- Purpose: covers the front of a robot's thigh from the knee up, and leaves the knee free to bend by 140°.
- Datum: knee axis along x at the origin; front is -y, z up the thigh.
- Thigh frame: two plates, from x = ±77 to ±89 mm, with M3 threads in the outer faces at y = -32, z = 80 and 200.
- Between the plates turns the shin's end: 136 mm wide, 88 mm radius. On the axis a 110 mm drive output joins it to one plate, and a bearing to the other.
- Above the shin's end a separate roof, 149 mm wide, is screwed between the plates and closes the thigh; its front edge is at y = -71, z = 152.
- A separate upper cover is glued on at z = 236, where the outline is 236 mm wide and 74 mm to the front. A rear cover meets this one at y = 0.
- Seen from close by; gets knocks and spilt drinks.
- Quantity: 50 a year.

The cover has to straddle a moving knee, so its lower part is an upside-down U. The opening is 150 mm wide, 7 mm clear of the shin on each side, and ends in an arch with its crown at z = 148. The arch's rim is thicker than the wall and bevelled in front, because that is the edge people see and knock.

Beside the knee each leg of the U is hollow and slips over a frame plate. A 1.6 mm lining hides the plate from inside, with a 113 mm hole for the drive's output. The outside widens from 190 mm at the knee to 236 mm at the top.

It is sintered PA12 with a 2.5 mm wall, painted; 50 a year would never pay for a mould with such undercuts. Four bosses reach in to the frame for M3 screws with sunk heads. At the top the inner half of the wall is cut back by 6.1 mm, to take a 6 mm tongue from the upper cover.

CAD program (CadQuery, mm):

```python
"""Thigh lower front cover. It is built on the brief's datum and then turned by 45° about z, as it lies in the printer: its front looks midway between +x and -y."""

import math
import cadquery as cq

WALL, THIN, SEAM = 2.5, 2, 0.15  # the cover's wall, the plastic under a screw's head, half a seam
CLEAR, SINK = 3.4, 6.2  # M3: clearance hole and counterbore
LAP, GLUE_GAP = 6, 0.1  # the half lap of a cover that is glued from two prints
FLANGE, HUB = 110, 30  # the knee drive's output: diameter, height
FOOT = 12  # thickness of the driven link
FORK_GAP = 75
PLATE_X = 47  # inner face of the shin's plates
CHEEK_X = PLATE_X + HUB  # inner face of the thigh's plates
THIGH_SEAM = 236
THIGH_SCREWS = [(-32, 80), (-32, 200)]
THIGH_ROWS = [(-88, -95, 95, -88, 88, 5, 0), (25, -98, 98, -86, 86, 5, 0), (105, -102.5, 102.5, -82, 82, 4.2, 0), (170, -109.5, 109.5, -80, 80, 3.4, 0), (236, -118, 118, -74, 74, 2.9, 0),
              (300, -116.5, 116.5, -66, 66, 2.9, 0), (350, -112, 112, -62, 62, 3, 0), (380, -108, 108, -58, 58, 3.1, 0), (398, -103, 103, -50, 50, 3, 0), (411, -92, 92, -39, 39, 3, 0),
              (418, -77, 77, -24, 24, 3, 0), (421, -50, 50, -12, 12, 3, 0)]


def block(x0, x1, y0, y1, z0, z1):
    return cq.Workplane("XY").box(x1 - x0, y1 - y0, z1 - z0, centered=False).translate((x0, y0, z0))


def arch(half, y, grow=0):
    """A wire at y along a smooth curve that is given by its right half, from the end to the middle."""
    right = [(u + grow * bool(u), v + grow * (k > 1)) for k, (u, v) in enumerate(half)]
    return cq.Workplane("XZ", origin=(0, y, 0)).spline(right + [(-u, v) for u, v in right[-2::-1]]).close()


def section(x, y0, y1, z0, z1, n, mid):
    """The front half of the outline at height x: y0 to y1 wide at the line mid, and z0 its foremost place. n: 2 an ellipse, 6 nearly square."""
    y, half, high = (y0 + y1) / 2, (y1 - y0) / 2, z0 - mid
    turns = [k * math.pi / 400 for k in range(401)]
    rise = [abs(math.sin(t)) ** (2 / n) if 0 < k < 400 else 0 for k, t in enumerate(turns)]
    fine = [(y + half * math.copysign(abs(math.cos(t)) ** (2 / n), math.cos(t)), mid + high * r) for t, r in zip(turns, rise)]
    run = [0]
    for a, b in zip(fine, fine[1:]):
        run.append(run[-1] + math.dist(a, b))
    between = []
    for k in range(1, 12):
        s = run[-1] * k / 12
        i = sum(r <= s for r in run) - 1
        between.append([a + (b - a) * (s - run[i]) / (run[i + 1] - run[i]) for a, b in zip(fine[i], fine[i + 1])])
    ways = [cq.Vector(0, way * run[-1] / 12, 0) for way in (-1, 1)]
    curve = cq.Edge.makeSpline([cq.Vector(*p, x) for p in (fine[0], *between, fine[-1])], tangents=ways, parameters=list(range(13)), scale=False)
    return cq.Wire.assembleEdges([curve, cq.Edge.makeLine(cq.Vector(y0, mid, x), cq.Vector(y1, mid, x))])


def rounded(row, depth):
    """Rows that close an end over depth, as a barrel."""
    x, y0, y1, z0, z1, n, mid = row
    y, out = (y0 + y1) / 2, []
    for f in (0.12, 0.2, 0.3, 0.4, 0.5, 0.6, 0.7, 0.8, 0.87, 0.93, 0.97, 0.99, 1):
        across = 1 - 0.1 * (1 - f) ** 2
        out.append((x + depth * (1 - math.sqrt(1 - f * f)), y + (y0 - y) * across, y + (y1 - y) * across, mid + (z0 - mid) * f, mid + (z1 - mid) * f, n, mid))
    return out


def even(rows):
    """Rows at even steps, on curves that pass through the given ones and never overshoot them."""
    steps = [math.hypot(b[0] - a[0], max(abs(v - u) for u, v in zip(a[1:5], b[1:5]))) for a, b in zip(rows, rows[1:])]
    rates = [[(v - u) / h for u, v in zip(a, b)] for a, b, h in zip(rows, rows[1:], steps)]
    slopes = [rates[0], *([2 * p * q / (p + q) if p * q > 0 else 0 for p, q in zip(a, b)] for a, b in zip(rates, rates[1:])), rates[-1]]
    out, count = [], min(max(round(sum(steps) / 12), 20), 48)
    for i in range(count):
        s, k = i * sum(steps) / (count - 1), 0
        while k < len(steps) - 1 and s > steps[k]:
            s, k = s - steps[k], k + 1
        t, h = s / steps[k], steps[k]
        out.append([(1 + 2 * t) * (1 - t) ** 2 * a + t * (1 - t) ** 2 * h * p + t * t * (3 - 2 * t) * b + t * t * (t - 1) * h * q
                    for a, b, p, q in zip(rows[k], rows[k + 1], slopes[k], slopes[k + 1])])
    return out


def inset(rows, wall):
    """The rows of the surface that lies a wall further in."""
    out = []
    for k, r in enumerate(rows):
        a, b = rows[max(k - 1, 0)], rows[min(k + 1, len(rows) - 1)]
        leans = [math.atan((b[i] - a[i]) / (b[0] - a[0]) * (-1 if i % 2 else 1)) for i in range(1, 5)]
        steepest = max(leans, key=abs)
        shift = wall * math.sin(steepest)
        across = [(wall - shift * math.sin(lean)) / math.cos(lean) for lean in leans]
        out.append((r[0] + shift, *(r[i + 1] + across[i] * (-1 if i % 2 else 1) for i in range(4)), *r[5:]))
    return out


def thigh_body(wall=0):
    """The thigh's front half, a smooth solid through its rows. With a wall it is the room inside."""
    first, *rest, last = inset(THIGH_ROWS, wall) if wall else THIGH_ROWS
    rows = [*rounded((first[0] + wall, *first[1:]), 88 - wall), *rest, (last[0] - 0.2 * wall, *last[1:])]
    part = 1 if wall else -SEAM
    return cq.Workplane(obj=cq.Solid.makeLoft([section(*r[:6], r[6] + part) for r in even(rows)]))


def side_rods(d, face, length):
    """Rods at the screws on both sides, from x = face outward."""
    right, left = (
        cq.Workplane("YZ", origin=(s * face, 0, 0)).pushPoints(THIGH_SCREWS).circle(d / 2).extrude(s * length)
        for s in (1, -1)
    )
    return right.union(left)


def make_thigh_cover():
    face = CHEEK_X + FOOT
    solid_x = CHEEK_X - 0.4
    web = (
        cq.Workplane("YZ", origin=(-solid_x, 0, 0))
        .polyline([(-100, -100), (-100, 155), (-60, 155), (-45, 115), (-20, 118), (66, 194), (100, 194), (100, -100)])
        .close()
        .extrude(2 * solid_x)
    )
    # bosses stay in the cover's room, from the frame's face out to the wall
    room = thigh_body(WALL).cut(web).cut(side_rods(3.2 * 3, face, 200 - face))
    part = thigh_body().cut(room)

    # the inner half of the wall is rebated for the upper cover's tongue
    lap = block(-300, 300, -300, 300, THIGH_SEAM - LAP - GLUE_GAP, THIGH_SEAM + 1).intersect(thigh_body((WALL - GLUE_GAP) / 2))
    waste = block(-400, 400, -400, 400, THIGH_SEAM, THIGH_SEAM + 600).union(lap)
    part = part.cut(waste)

    top = 148
    part = part.cut(block(-FORK_GAP, FORK_GAP, -100, 100, -100, top - 27))
    knee = [(FORK_GAP, top - 27), (68, top - 12), (42, top - 3), (0, top)]
    part = part.cut(arch(knee, 100).extrude(200))
    bevel = cq.Solid.makeLoft([arch(knee, -75.5, -1).val(), arch(knee, -83.5, 7).val()], True)  # the arch's bevel
    part = part.cut(cq.Workplane(obj=bevel))
    part = part.cut(block(-FORK_GAP, FORK_GAP, -72.5, 69.5, 0, top + 9))
    part = part.cut(cq.Workplane("YZ", origin=(-CHEEK_X, 0, 0)).circle((FLANGE + 3) / 2).extrude(2 * CHEEK_X))

    # clearance holes, counterbored for cap screws
    part = part.cut(side_rods(CLEAR, face, THIN)).cut(side_rods(SINK, face + THIN, 200 - face - THIN))
    return part.rotate((0, 0, 0), (0, 0, 1), 45)


result = make_thigh_cover()
```
